Please design the foot for a leg of an ornamental iron tripod, three per stand, 9,000 a year.

Datum is the lower end of the leg, a 20 mm square tube with a 17 mm bore. The foot is fixed there for good and touches the ground 96.5 mm further down the leg's axis. A drain hole in the tube starts 16 mm above the datum and must stay open.

The leg leans 19 degrees from upright, and 135 N presses straight up on the foot: a third of the 300 N that the tripod carries and of its own weight, about 105 N. It has to grip turf without sinking deep, yet also stand on paving without scratching it. The tripod's owner wants to see blacksmith's work here: something like a spear with a turned neck. It stays outdoors and is coated black with the leg.

The shape asked for is a forging, and the number pays for a drop-forging die in mild steel. All its square sections stand with their corners in the parting plane, so their faces slope 45 degrees and leave the die easily. The rings and ball are round.

A 13 mm ball touches the ground and has no edge to scratch paving. In soft soil it presses in, and the spear above, which widens to 19.5 mm square, resists it more the deeper it goes; the depth in wet turf is to be tested. Two rings, 21 and 19.5 mm across, dress the neck.

The neck narrows to about 10 mm. The sideways part of the load, 135 x sin 19° = 44 N at 64 mm, gives 29 MPa there.

A 16 mm shank reaches 16 mm into the tube, just short of the drain. It is loose in the bore, and a short cone centres it in the mouth. The 20 mm collar begins 1 mm lower, which leaves a groove for the weld.

The part in FreeCAD (millimetres):

```python
"""Foot. Hangs from the tube's end at z = 0; parted at x = 0, through the corners of its squares."""

import math

import FreeCAD as App
import Part
from FreeCAD import Vector

LEG_L = 1790
TUBE, TUBE_R = 20, 2
TUBE_WALL = 1.5
TUBE_TOP, UPPER_L, LOWER_L = 37, 965, 772  # the upper tube stands TUBE_TOP above its pivot
SHANK, SHANK_L = 16, 14  # loose inside the tubes; a cone above the collar seats and centres it in the tube's mouth
BALL_D, NECK_FILLET = 13, 1
NECK_ROWS = [(3, 17), (7, 13), (12, 15), (20, 15), (25.5, 10), (29, 15)]  # depth below the tube, diameter
FOOT_RINGS, FOOT_RING_T = [(12, 21), (20, 19.5)], 7  # depth below the tube and diameter; thickness on the axis, inside the neck
COLLAR_ROWS = [(1, TUBE), (3, TUBE), (7, 9)]  # distance from the tube, side of the square
SHOULDER_ROWS = [(25, 7), (29, 17), (32, 19.5)]
SPEAR_ROWS = [SHOULDER_ROWS[-1], (48, 15), (64, 10), (78, 6.5), (88, 6)]
SEAM = TUBE_TOP - UPPER_L
FOOT_L = LEG_L + SEAM - LOWER_L  # tube's end to the ball's centre
SHANK_ROWS = [(-SHANK_L - 2, SHANK / 3), (-SHANK_L, SHANK - 1), (-0.5, SHANK), (0, TUBE - 2 * TUBE_WALL), *COLLAR_ROWS]


def profile_face(rows):
    """Face in the XZ plane between the axis and rows of depth and diameter."""
    points = [Vector(across / 2, 0, -depth) for depth, across in rows]
    points = [Vector(0, 0, points[0].z), *points, Vector(0, 0, points[-1].z)]
    return Part.Face(Part.makePolygon(points + points[:1]))


def rounded_square(depth, side):
    """Square wire with its rounded corners on the X and Y axes."""
    reach = (side / 2 - TUBE_R) * math.sqrt(2)
    arcs = []
    for i in range(4):
        angle = i * math.pi / 2
        centre = Vector(reach * math.cos(angle), reach * math.sin(angle), -depth)
        circle = Part.Circle(centre, Vector(0, 0, 1), TUBE_R)
        arcs.append(Part.ArcOfCircle(circle, angle - math.pi / 4, angle + math.pi / 4))
    edges = []
    for arc, following in zip(arcs, arcs[1:] + arcs[:1]):
        edges.append(arc.toShape())
        edges.append(Part.LineSegment(arc.EndPoint, following.StartPoint).toShape())
    return Part.Wire(edges)


# the neck's profile is what remains of a blank without the space around neck and rings
blank = profile_face([(NECK_ROWS[0][0], 2 * TUBE), (NECK_ROWS[-1][0], 2 * TUBE)])
space = blank.cut(profile_face(NECK_ROWS))
for depth, across in FOOT_RINGS:
    ring = Part.Ellipse(
        Vector(across / 2, 0, -depth),
        Vector(0, 0, -depth + FOOT_RING_T / 2),
        Vector(0, 0, -depth),
    )
    space = space.cut(Part.Face(Part.Wire(ring.toShape())))
profile = blank.cut(space).Faces[0]

neck = profile.revolve(Vector(0, 0, 0), Vector(0, 0, 1), 360)
neck_edges = [
    e
    for e in neck.Edges
    if isinstance(e.Curve, Part.Circle)
    and e.Curve.Radius < NECK_ROWS[0][1] / 2
    and COLLAR_ROWS[1][0] + NECK_FILLET < -e.Curve.Center.z < SHOULDER_ROWS[1][0] - NECK_FILLET
]
neck = neck.makeFillet(NECK_FILLET, neck_edges)

parts = [Part.makeSphere(BALL_D / 2, Vector(0, 0, -FOOT_L))]
for rows, ruled in ((SHANK_ROWS, True), (SHOULDER_ROWS, True), (SPEAR_ROWS, False)):
    squares = [rounded_square(depth, side) for depth, side in rows]
    parts.append(Part.makeLoft(squares, True, ruled, False, 8))

result = neck.multiFuse(parts)
Part.show(result)
```
